A robot's wrist swings in a fork. A reducer in one arm of the fork sets its axis; this part supports the other side through a small bearing and seals it.

Datum: the machined outer face of the fork arm, outward positive.

- Fork arm: 8 mm thick, bore 70 mm, up to 0.1 mm off the wrist's true axis; four M4 threads on an 82 mm circle.
- Wrist journal: seal track 55 mm across from −10 to −2, then 33 mm to 6, then the bearing, 30 × 42 × 7, from 6 to 13. The journal runs on to 21.
- Lip seal 55 × 63 × 5, at −7 to −2.
- The bearing must not hold the wrist lengthwise.
- A turning pulley, 78 mm across, begins at 22.
- Radial load up to 0.5 kN; dust on the inner side.
- 400 a year.

If this cap also located the wrist, it would fight the reducer. So it finds its own place: its pilot is 69.7 mm in the 70 mm bore, and it centres on the bearing before its screws are tightened.

The bearing's seat is 42.02 mm and has no shoulder, so the outer ring can slide. At 0.5 kN the seat carries 500/(42 × 7) = 1.7 MPa, which 6061 bears easily. Pilot, seal seat and bearing seat are turned in one chucking, because the seal must run true to the bearing.

The flange is 92 mm across and 6 mm thick. A 52 mm boss carries the bearing seat out to 14.5 mm, which leaves 7.5 mm to the pulley. Inside, the cap stands 2 mm off the journal's step, and its nose ends within the fork arm's thickness.

CAD program (FreeCAD, mm):

```python
"""Bearing cap. z counts outward from the middle of the wrist; the fork arm's outer face, the brief's datum, is at z = 68."""

import math
import FreeCAD as App
import Part
from FreeCAD import Vector

LEAD = 0.5  # lead-in chamfer of bores and pilots
CLEAR = {3: 3.4, 4: 4.5, 5: 5.5, 6: 6.6, 8: 9, 10: 11}
PAD_Y = 68
CAP, CAP_PILOT, CAP_CIRCLE, CAP_THICK = 92, 70, 82, 6  # near bearing cap
TRUNNION_BEARING = (30, 42, 7)
J5_SEAL = (55, 63, 5)
TRUNNION_Y = (55, 58, 66, 74, 89)
CAP_FLOAT = 0.3  # play of the bearing cap's pilot: the cap centres on its bearing before its screws are tightened
TRUNNION_SEAT = TRUNNION_BEARING[1] + 0.02  # G6: this outer ring floats, and the reducer alone locates the wrist


def polar(radius, angle, centre=(0, 0)):
    return centre[0] + radius * math.cos(math.radians(angle)), centre[1] + radius * math.sin(math.radians(angle))


def circle_of(diameter, count, start=0, centre=(0, 0)):
    return [polar(diameter / 2, start + 360 * k / count, centre) for k in range(count)]


def turned(profile):
    """The solid of a profile (diameter, h) turned about z."""
    points = [Vector(d / 2, 0, h) for d, h in profile]
    face = Part.Face(Part.makePolygon(points + points[:1]))
    return face.revolve(Vector(0, 0, 0), Vector(0, 0, 1), 360)


def broken(profile, *indices, size=LEAD):
    """The profile with a chamfer at each of these corners."""
    out = []
    for k, (d, h) in enumerate(profile):
        near = [profile[k - 1], profile[(k + 1) % len(profile)]]
        out += [(d + 2 * size * ((e > d) - (e < d)), h + size * ((g > h) - (g < h))) for e, g in near] if k in indices else [(d, h)]
    return out


CAP_NOSE, CAP_BOSS = TRUNNION_Y[2] - J5_SEAL[2] - 0.5, (52, TRUNNION_Y[3] + TRUNNION_BEARING[2] + 1.5)
BEARING_CAP = broken([(J5_SEAL[1], CAP_NOSE), (CAP_PILOT - CAP_FLOAT, CAP_NOSE), (CAP_PILOT - CAP_FLOAT, PAD_Y), (CAP, PAD_Y), (CAP, PAD_Y + CAP_THICK), (CAP_BOSS[0], PAD_Y + CAP_THICK), CAP_BOSS,
                      (TRUNNION_SEAT, CAP_BOSS[1]), (TRUNNION_SEAT, PAD_Y), (J5_SEAL[0] + 2, PAD_Y), (J5_SEAL[0] + 2, TRUNNION_Y[2]), (J5_SEAL[1], TRUNNION_Y[2])], 0, 1, 4, 6, 8)
CAP_HOLES = [Part.makeCylinder(CLEAR[4] / 2, CAP_THICK + 1, Vector(x, y, PAD_Y - 0.5))
             for x, y in circle_of(CAP_CIRCLE, 4, 45)]

result = turned(BEARING_CAP).cut(CAP_HOLES)
Part.show(result)
```
